Design the lid for a belt pocket in the side of a robot's wrist, which keeps dust off a toothed belt and fingers out of it. The pocket opens in a flat machined aluminium face. From the wrist's pivot, with x toward the elbow, it is 56 mm in radius at x = 0 and 41 mm at x = 202, and it bulges to y = 63 mm near x = 93. The face itself ends at 78 mm radius round the pivot, at y = ±78 mm along its sides and at x = 249. It has four M5 holes, tapped 10 mm deep, at x = 42, y = ±62 mm and at x = 226, y = ±61 mm. The highest moving part inside stays 4.7 mm below the face. The lid is taken off to set the belt, and it must add little to the wrist's width. Build rate: 60 a year.

Everything inside stays below the face, so the cover can be a flat sheet with no dish or rim. It is 4 mm aluminium, stiff enough over the pocket that a knock won't easily push it 4.7 mm into the pulleys, and with its screw heads it adds under 7 mm to the width.

The outline follows the face: a 72 mm radius round the pivot, then nearly parallel sides to a square end at x = 246 with 5 mm corners. That keeps the edge 6 mm inside the casting at the round end, and 3 mm at the other. It laps the pocket by 16 mm round the pivot but by only 3 mm at the far end, which is the place to watch for dust.

Four M5 button-head screws hold it, so it comes off quickly for the belt. It is laser-cut and powder-coated.

The part in build123d (millimetres):

```python
"""Wrist cover. The origin is on the wrist's pivot, in the face that the cover lies on; z points out of the wrist, and x away from the elbow, so that the brief's x is -x here."""

import math
from dataclasses import dataclass, replace
from build123d import *

SHOULDER_X, SHOULDER_Z = 262, 785  # axis 2 from the middle of the foot
LINK = 1150  # axis 2 to axis 3
FOREARM_UP, FOREARM = 190, 1615  # axis 3 to axis 4, and on to the wrist centre
LEAN = 20.5
RAISE = 21
ROLL = -20
HERE = Location()  # base and column
SHO = Pos(SHOULDER_X, 0, SHOULDER_Z)  # the column, seen from axis 2
LNK = SHO * Rot(0, -90 - LEAN, 0)  # x up the link, z to its back
ARM = Pos((LNK * Pos(LINK, 0, 0)).position) * Rot(0, -RAISE, 0)  # x along the forearm, from axis 3
FORE = ARM * Pos(0, 0, FOREARM_UP)  # the same, on axis 4
WRI = FORE * Pos(FOREARM, 0, 0) * Rot(ROLL, 0, 0)  # fork: y is axis 5
PITCH = {3: 0.5, 4: 0.7, 5: 0.8, 6: 1, 8: 1.25, 10: 1.5, 12: 1.75, 14: 1.5, 16: 2, 30: 1.5}  # coarse, but for the plugs' M14 and M30
TAP_DRILL = {3: 2.5, 4: 3.3, 5: 4.2, 6: 5, 8: 6.8, 10: 8.5, 12: 10.2, 14: 12.5, 16: 14, 30: 28.5}
CLEARANCE = {3: 3.4, 4: 4.5, 5: 5.5, 6: 6.6, 8: 9, 10: 11, 12: 13.5, 16: 17.5}
COUNTERBORE = {4: 8, 5: 10, 6: 11, 8: 15, 10: 18, 12: 20, 16: 26}
HEADS = {  # across, high, key
    "ISO4762": {4: (7, 4, 3), 5: (8.5, 5, 4), 6: (10, 6, 5), 8: (13, 8, 6), 10: (16, 10, 8), 12: (18, 12, 10), 16: (24, 16, 14)},
    "ISO7380": {3: (5.7, 1.65, 2), 4: (7.6, 2.2, 2.5), 5: (9.5, 2.75, 3), 6: (10.5, 3.3, 4), 8: (14, 4.4, 5)},
    "ISO10642": {8: (17.9, 4.95, 5)},
}
DRILL_POINT = 140
AXES = {"+X": (1, 0, 0), "-X": (-1, 0, 0), "+Y": (0, 1, 0), "-Y": (0, -1, 0), "+Z": (0, 0, 1), "-Z": (0, 0, -1)}


def facing(way, x=0, y=0, z=0, turn=0):
    """A place whose own z points that way, turned about it."""
    return Location(Plane((x, y, z), (0, 1, 0) if "X" in way else (1, 0, 0), AXES[way])) * Rot(0, 0, turn)


def polar(radius, angle):
    return radius * math.cos(math.radians(angle)), radius * math.sin(math.radians(angle))


def spots(at, points):
    return [at * Pos(*point) for point in points]


def pairs(points):
    return [(x, side * y) for x, y in points for side in (1, -1)]


def wrapped(circles, inset=0):
    """A line drawn anticlockwise round circles (x, y, r); one with a negative r dents it. For each arc: x, y, r, first angle, sweep."""
    circles = [(x, y, r - inset) for x, y, r in circles]
    leave = [math.degrees(math.atan2(y1 - y0, x1 - x0) - math.acos((r0 - r1) / math.hypot(x1 - x0, y1 - y0)))
             for (x0, y0, r0), (x1, y1, r1) in zip(circles, circles[1:] + circles[:1])]
    return [(x, y, r, leave[k - 1], (leave[k] - leave[k - 1]) % 360 - 360 * (r < 0)) for k, (x, y, r) in enumerate(circles)]


def outline(circles, inset=0):
    if len(circles) == 1:
        x, y, r = circles[0]
        return Face(Wire.make_circle(r - inset, Plane((x, y, 0), (1, 0, 0), (0, 0, 1))))
    arcs = [[Vector(x, y) + Vector(*polar(r, first + sweep * t)) for t in (0, 0.5, 1)] for x, y, r, first, sweep in wrapped(circles, inset)]
    return Face(Wire([edge for k, arc in enumerate(arcs) for edge in (Edge.make_line(arcs[k - 1][2], arc[0]), Edge.make_three_point_arc(*arc))]))


def section(points, plane=Plane.XZ):
    return plane * Face(Wire.make_polygon(points))


def spun(at, points):
    """A body of revolution about the z of at, from (radius, z) corners."""
    return Solid.revolve(section(points), 360, Axis.Z).moved(at)


@dataclass
class Holes:
    """Like holes: drilled, reamed, or tapped to depth. seat: a flat counterbore (diameter, height) that ends at the place. above: metal over the place. sink: a countersink."""

    name: str
    places: list
    d: float
    depth: float
    kind: str = "drill"
    seat: tuple = None
    above: float = 0
    sink: float = 0
    angle: float = DRILL_POINT
    past: float = 2  # the drill goes so much deeper than the reamer

    @property
    def drill(self):
        return {"drill": self.d, "tap": TAP_DRILL.get(self.d), "ream": self.d - 0.2}[self.kind]

    @property
    def drilled(self):
        return self.depth + {"drill": 0, "tap": 2 * PITCH.get(self.d, 0), "ream": self.past}[self.kind]

    @property
    def point(self):
        return self.drill / 2 / math.tan(math.radians(self.angle / 2))

    def solids(self):
        wall = [(self.seat[0] / 2, self.seat[1]), (self.seat[0] / 2, 0), (self.d / 2, 0)] if self.seat else [(self.d / 2, self.above)]
        wall = [(self.sink / 2 + 0.5, 0.5), (self.d / 2, (self.d - self.sink) / 2)] if self.sink else wall
        wall += [(self.d / 2, -self.depth)] + [(self.drill / 2, -self.depth), (self.drill / 2, -self.drilled)] * (self.kind != "drill")
        hole = spun(HERE, [(0, wall[0][1]), *wall, (0, -self.drilled - self.point)])
        return [hole.moved(place) for place in self.places]

    def threads(self):
        return [{"male": False, "d": self.d, "pitch": PITCH[self.d], "from": list(p.position), "to": list((p * Pos(0, 0, -self.depth)).position)}
                for p in self.places if self.kind == "tap"]


def cut(features):
    """Takes machined features off the piece that is being built: faces and seats, then holes."""
    for holes in (False, True):
        if solids := [solid for feature in features if isinstance(feature, Holes) == holes for solid in feature.solids()]:
            add(solids, mode=Mode.SUBTRACT)


def seen_from(piece, places):
    return [piece.inverse() * place for place in places]


@dataclass
class Screws:
    """Like screws, each at the face that its head bears on; grip: from there to the thread."""

    name: str
    places: list
    m: int
    length: float
    grip: float
    standard: str = "ISO4762"

    def __getitem__(self, some):
        return replace(self, places=self.places[some])

    def clear(self, piece=HERE, sunk=0, start=0, through=None):
        """Their clearance holes in the piece that stands there."""
        return Holes(self.name, seen_from(piece, [p * Pos(0, 0, -start) for p in self.places]), CLEARANCE[self.m], (through or self.grip - start) + 1,
                     seat=(max(COUNTERBORE[self.m], math.ceil(HEADS[self.standard][self.m][0] + 1)), sunk) if sunk else None,
                     sink=HEADS[self.standard][self.m][0] * (self.standard == "ISO10642"))

    def tapped(self, piece=HERE, above=0, wall=0):
        """Their tapped holes; wall: they go through one so thick."""
        depth = max(self.length - self.grip + 1.5 * PITCH[self.m], wall + 2 * PITCH[self.m])
        return Holes(self.name, seen_from(piece, [p * Pos(0, 0, -self.grip) for p in self.places]), self.m, math.ceil(depth), "tap", above=above)


COVER_T = 4
CHEEK_OUT = 156
WRIST_COVER = [(0, 0, 72), (-241, 66, 5), (-241, -66, 5)]
WRIST_COVER_SCREWS = [(-226, 61), (-42, 62)]
NEAR_FACE = WRI * facing("-Y", y=-CHEEK_OUT)
NEAR_COVER_BOLTS = Screws("Wrist cover screw", spots(NEAR_FACE * Pos(0, 0, COVER_T), pairs(WRIST_COVER_SCREWS)), 5, 12, COVER_T, "ISO7380")
WRIST_COVER_CUTS = [NEAR_COVER_BOLTS.clear(NEAR_FACE)]
circles = WRIST_COVER
thickness = COVER_T
cuts = WRIST_COVER_CUTS

with BuildPart() as piece:
    extrude(outline(circles), thickness)
    cut(cuts)

result = piece.part
```
